This part takes one lying screw from a track and stands it upright for a gripper. Datum: its horizontal axis, and the track's plane square to it.
- Screw: 5 × 25 mm, blunt end first; its outer end must stop 22 mm from the axis.
- Gripper noses come down to 12.7 mm above the axis.
- Housing: aluminium, bore 28 mm, from 14 mm in front of the plane to 15 mm behind.
- Actuator shaft: 5 mm with a flat, from the front to 4.5 mm before the plane. It alone carries the part. Peak torque 0.14 N m, 90° at 360°/s.
- Sensor: 4 mm diameter, fixed on the axis from behind, its face 2.75 mm from the plane; it must see the screw.
- Two dowels 4 × 16 travel with the part and meet two stop screws, 16 mm to either side of the axis and 19.5 mm behind the plane.
- Fixed parts behind the housing: a block 12 mm below the axis, a bar 24 mm behind the plane.
- 120 a year.

Almost everything here is round about one axis, so the rotor is turned from bar. Phosphor bronze cuts cleanly and won't gall if it ever touches the aluminium bore.

The body is 27.7 mm across and 28 mm long. Its 0.15 mm of play all round leaves the shaft as the only bearing. A reamed 5 mm bore, 9.5 mm deep, takes the shaft, and an M3 set screw holds its flat.

The pocket is 5.3 mm wide with a 1 mm lead-in. Its flat floor lies 3 mm beyond the axis, so a 25 mm screw ends at 22 mm. The mouth opens on a flat 12 mm from the axis, which leaves the noses 0.7 mm.

A 4.8 mm hole along the axis clears the fixed sensor and opens into the pocket's last 5 mm, so a screw is seen only once it is nearly home.

Behind, a 20 mm hub clears the block by 2 mm and ends at 23.5 mm. It holds the dowels at right angles; at 16 mm the actuator presses them with 9 N. Their H7 holes alone don't surely grip them: an m6 dowel can have up to 0.008 mm of play there, and could slide 1 mm inward onto the sensor. So they are set in retaining compound, with their inner ends 3 mm from the axis: each then stands 9 mm out of the hub, which a caliper can check. The sensor's hole is wiped clear before the compound cures.

The model, in CadQuery:

```python
"""Turner rotor. Takes one screw in its pocket. The actuator's shaft alone carries it; the sensor looks along its axis at the pocket's last 5 mm.

Drawn where it stands in the machine: its axis runs along y at x = 138, z = 374; y = 0 is the track's plane, and the front is toward -y."""

import cadquery as cq

DOWEL_D, DOWEL_L = 4, 16  # ISO 2338 m6 in holes H7
WORK_D = 5
WORK_L = 25
TURNER_X = 138
TURNER_Z = 374
TURNER_R = 22
ROTOR_D = 28
ROTOR_Y = (-13.5, 14.5)
VANE_SHAFT = 5
ROTOR_LOCK_Y = -7
POCKET_D = WORK_D + 0.3
ROTOR_PLAY = 0.3
PROBE_ROOM = 4.8
ROTOR_FLAT, ROTOR_HUB_D, ROTOR_HUB_END = 12, 20, 23.5  # the flat round the pocket's mouth gives the noses room
STOP_PIN_Y = 19.5
STOP_PIN_ROOT = 3


def boss(d, span):
    """A round of diameter d along the turner's axis."""
    return (
        cq.Workplane("ZX", origin=(TURNER_X, span[0], TURNER_Z))
        .circle(d / 2)
        .extrude(span[1] - span[0])
    )


part = (
    boss(ROTOR_D - ROTOR_PLAY, ROTOR_Y)
    .edges("%CIRCLE")
    .chamfer(0.5)
    .union(boss(ROTOR_HUB_D, (ROTOR_Y[1], ROTOR_HUB_END)))
)

flat = cq.Workplane("XY", origin=(TURNER_X + ROTOR_FLAT, ROTOR_Y[0], TURNER_Z)).box(
    TURNER_R - ROTOR_FLAT, ROTOR_Y[1] - ROTOR_Y[0], ROTOR_D, centered=(False, False, True)
)
part = part.cut(flat)

# they stop the pocket at the track, and upright
# set the dowels in retaining compound, 9 mm out of the hub, and wipe the sensor's hole clear
for plane in ("YZ", "XY"):
    stop_pin = (
        cq.Workplane(plane, origin=(TURNER_X, STOP_PIN_Y, TURNER_Z))
        .circle(DOWEL_D / 2)
        .extrude(STOP_PIN_ROOT + DOWEL_L)
    )
    part = part.cut(stop_pin)

# the screw's blunt end stops on its flat floor
mouth = cq.Workplane("YZ", origin=(TURNER_X + ROTOR_FLAT, 0, TURNER_Z))
part = (
    part.copyWorkplane(mouth)
    .pushPoints([(0, 0)])
    .cskHole(POCKET_D, POCKET_D + 2, 90, depth=WORK_L - (TURNER_R - ROTOR_FLAT))
)

part = part.cut(boss(PROBE_ROOM, (0, ROTOR_HUB_END))).cut(boss(VANE_SHAFT, (ROTOR_Y[0], -4)))

lock = cq.Workplane("XY", origin=(TURNER_X, ROTOR_LOCK_Y, TURNER_Z)).circle(3 / 2).extrude(ROTOR_D)  # M3
result = part.cut(lock)
```
